- Job: the fixed foot of a desktop robot arm. It holds the waist servo and backs up the turntable.
- Datum: bench surface, z = 0, on the vertical waist axis.
- Servo: case 40.4 × 20 mm, its shaft on the axis and 10.1 mm from one end. Underside of the ears at z = 38.4; four ear holes on 49.5 × 10 mm for 3.5 mm tapping screws. The case reaches 26.7 mm below the ears.
- Turntable: flat disc, Ø96 mm, underside at z = 55, carried by the servo's horn. When the arm reaches out, it tilts and leans on the base with up to 15 N, greased.
- Lead: leaves the short end of the case at z = 15.7. Its plug, 7.8 × 2.6 × 14 mm, must get out, and pulls must not reach the servo.
- Loads: 0.7 N m tilting, 1.1 N m about the axis.
- Bench: plywood, screws allowed; foot within Ø130 mm.
- Indoors, 10 to 35 °C. 100 a year.

At 100 a year, one PLA print, flange down, can join foot, drum and servo mount without tooling.

The drum is Ø96 mm like the disc, with a 2.4 mm wall. Its top is at 54.7 mm, so the disc runs 0.3 mm clear until it tilts. The rim widens inward to a track 5 mm wide, on a 45° slope that prints without support.

Two piers, 9 mm thick and 27 mm wide, carry the ears at 38.4 mm. Their pilot holes are 11.2 mm deep: a 13 mm screw goes 10.5 mm in below the 2.5 mm ear. Low webs join the piers beside the case.

The flange is Ø115 × 5 mm with four 3.4 mm holes on a 104 mm circle, outside the drum where a screwdriver reaches them.

An arch in one pier and a 12 × 8 mm port in the wall pass the plug. Between them stands a saddle with a tunnel for a cable tie, which takes pulls on the lead.

The model, in FreeCAD:

```python
"""Base."""

import math

import FreeCAD as App
import Part
from FreeCAD import Vector

FIT = 0.3  # between printed faces that pass, and a side round the servos
LEAD_IN = 0.5
EAR_PILOT, EAR_PILOT_DEPTH = 2.8, 11.2  # for 3.5 tapping screws
STD_LENGTH = 40.4
STD_AXIS = 10.1
STD_HOLE_X = 49.5
STD_HOLE_Y = 10
STD_DOWN = 26.7
STD_HORN_TOP = 16.6
STD_MIDDLE = STD_AXIS - STD_LENGTH / 2
STD_HOLES = [(STD_MIDDLE + i * STD_HOLE_X / 2, j * STD_HOLE_Y / 2) for i in (-1, 1) for j in (-1, 1)]
LEAD_RISE = 4  # lead above the servo's floor
BOOT_LENGTH = 1
BOOT_W = 4.8
STD_CORE = 1.3
TIE_R = 5
TIE_W = 2.5
TIE_T = 1
DISC_Z = 55  # face of the waist horn, which alone sets the turntable's height
DRUM_D, DRUM_H, DRUM_WALL, DRUM_FLOOR = 96, DISC_Z - FIT, 2.4, 2
TRACK_W, TRACK_T = 5, 1  # the rim widens to a greased track, on which the turntable leans when the arm reaches out
FLANGE_D, FLANGE_T, FLANGE_ROUND = 115, 5, 2.5
BENCH_CIRCLE, BENCH_HOLE = 104, 3.4
PIER_LENGTH, PIER_WIDTH, RIB_T, RIB_H = 9, 27, 2.4, 20
SEAT_D, SEAT_H = 66, 12  # ring on the floor, braced to the wall
PORT_W, PORT_H, PORT_Z = 12, 8, 15
SADDLE_X, SADDLE_LENGTH, SADDLE_H = 39.5, 13, 12.4  # the waist lead is tied down here
SADDLE_TIE = App.Placement(
    Vector(SADDLE_X, 0, DRUM_FLOOR + TIE_R + 2 * TIE_T), App.Rotation(Vector(0, 0, 1), 90)
)
X, Z = Vector(1, 0, 0), Vector(0, 0, 1)


def block(length, width, height, x=0, z=0):
    """Box centred on (x, 0) that stands at height z."""
    return Part.makeBox(length, width, height, Vector(x - length / 2, -width / 2, z))


def rounded(box, axis, radius):
    """Box with its four edges along the axis rounded."""
    edges = [e for e in box.Edges if abs(e.tangentAt(e.FirstParameter).dot(axis)) > 0.99]
    return box.makeFillet(radius, edges)


def tie_tunnel():
    """Way for a cable tie round the y axis."""
    width = TIE_W + 1
    start, along = Vector(0, -width / 2, 0), Vector(0, 1, 0)
    outer = Part.makeCylinder(TIE_R + 2 * TIE_T, width, start, along)
    return outer.cut(Part.makeCylinder(TIE_R, width, start, along))


ears = DISC_Z - STD_HORN_TOP
bore = DRUM_D / 2 - DRUM_WALL

# flange and drum, with the track on a slope that prints without support
inner, under = DRUM_D / 2 - TRACK_W, DRUM_H - TRACK_T
flange_r = FLANGE_D / 2
round_x, round_z = flange_r - FLANGE_ROUND, FLANGE_T - FLANGE_ROUND
diagonal = FLANGE_ROUND * math.sqrt(0.5)
rim = Part.Arc(
    Vector(flange_r, 0, round_z),
    Vector(round_x + diagonal, 0, round_z + diagonal),
    Vector(round_x, 0, FLANGE_T),
).toShape()
outline = Part.makePolygon([Vector(x, 0, z) for x, z in (
    (round_x, FLANGE_T),
    (DRUM_D / 2, FLANGE_T),
    (DRUM_D / 2, DRUM_H),
    (inner, DRUM_H),
    (inner, under),
    (bore, under - (bore - inner)),
    (bore, DRUM_FLOOR),
    (0, DRUM_FLOOR),
    (0, 0),
    (flange_r - LEAD_IN, 0),
    (flange_r, LEAD_IN),
    (flange_r, round_z),
)])
base = Part.Face(Part.Wire([rim] + outline.Edges)).revolve(Vector(0, 0, 0), Z, 360)

# seat ring and the ribs that brace it to the wall
seat = Part.makeCylinder(SEAT_D / 2 + RIB_T, SEAT_H)
for angle in (60, 120):
    rib = block(2 * bore + DRUM_WALL, RIB_T, SEAT_H)
    seat = seat.fuse(rib.rotated(Vector(0, 0, 0), Z, angle))
seat = seat.cut(Part.makeCylinder(SEAT_D / 2, SEAT_H)).removeSplitter()
base = base.fuse(seat).removeSplitter()

# webs beside the servo
webs = block(STD_LENGTH + PIER_LENGTH, PIER_WIDTH, RIB_H, STD_MIDDLE)
webs = webs.cut(block(STD_LENGTH + PIER_LENGTH, PIER_WIDTH - 2 * RIB_T, RIB_H, STD_MIDDLE))
base = base.fuse(webs).removeSplitter()

# piers under the servo's ears
gap = STD_LENGTH + 2 * FIT
piers = rounded(block(gap + 2 * PIER_LENGTH, PIER_WIDTH, ears, STD_MIDDLE), Z, 2)
piers = piers.cut(block(gap, PIER_WIDTH, ears, STD_MIDDLE))
tops = [
    e for e in piers.Edges
    if abs(e.CenterOfMass.z - ears) < 0.1 and abs(abs(e.CenterOfMass.x - STD_MIDDLE) - gap / 2) < 0.1
]
piers = piers.makeChamfer(LEAD_IN, tops)
base = base.fuse(piers).removeSplitter()
for x, y in STD_HOLES:
    base = base.cut(Part.makeCylinder(EAR_PILOT / 2, EAR_PILOT_DEPTH, Vector(x, y, ears), Vector(0, 0, -1)))

# groove for the boot and the lead folded down beside it
groove = block(2 * (BOOT_LENGTH + STD_CORE + FIT), BOOT_W + 2 * FIT, DRUM_H, STD_AXIS, SEAT_H)
base = base.cut(rounded(groove, Z, 1))

# passes the plug
middle = ears - STD_DOWN + LEAD_RISE
half, corner = PORT_W / 2, PORT_W / 3
arch = Part.makePolygon([Vector(STD_AXIS, y, middle + z) for y, z in (
    (-half, -half),
    (half, -half),
    (half, half - corner),
    (half - corner, half),
    (corner - half, half),
    (-half, half - corner),
    (-half, -half),
)])
base = base.cut(Part.Face(arch).extrude(Vector(PIER_LENGTH + 1, 0, 0)))

base = base.fuse(block(SADDLE_LENGTH, 2 * TIE_R - 2, SADDLE_H, SADDLE_X)).removeSplitter()
base = base.cut(tie_tunnel().transformed(SADDLE_TIE.toMatrix()))

# port in the wall
port_length = DRUM_WALL + 3
port = block(port_length, PORT_W, PORT_H, bore - 2 + port_length / 2, PORT_Z - PORT_H / 2)
base = base.cut(rounded(port, X, 3))

for i in range(4):
    angle = math.radians(45 + 90 * i)
    x, y = BENCH_CIRCLE / 2 * math.cos(angle), BENCH_CIRCLE / 2 * math.sin(angle)
    base = base.cut(Part.makeCylinder(BENCH_HOLE / 2, FLANGE_T + 2, Vector(x, y, -1)))

result = base.removeSplitter()
Part.show(result)
```
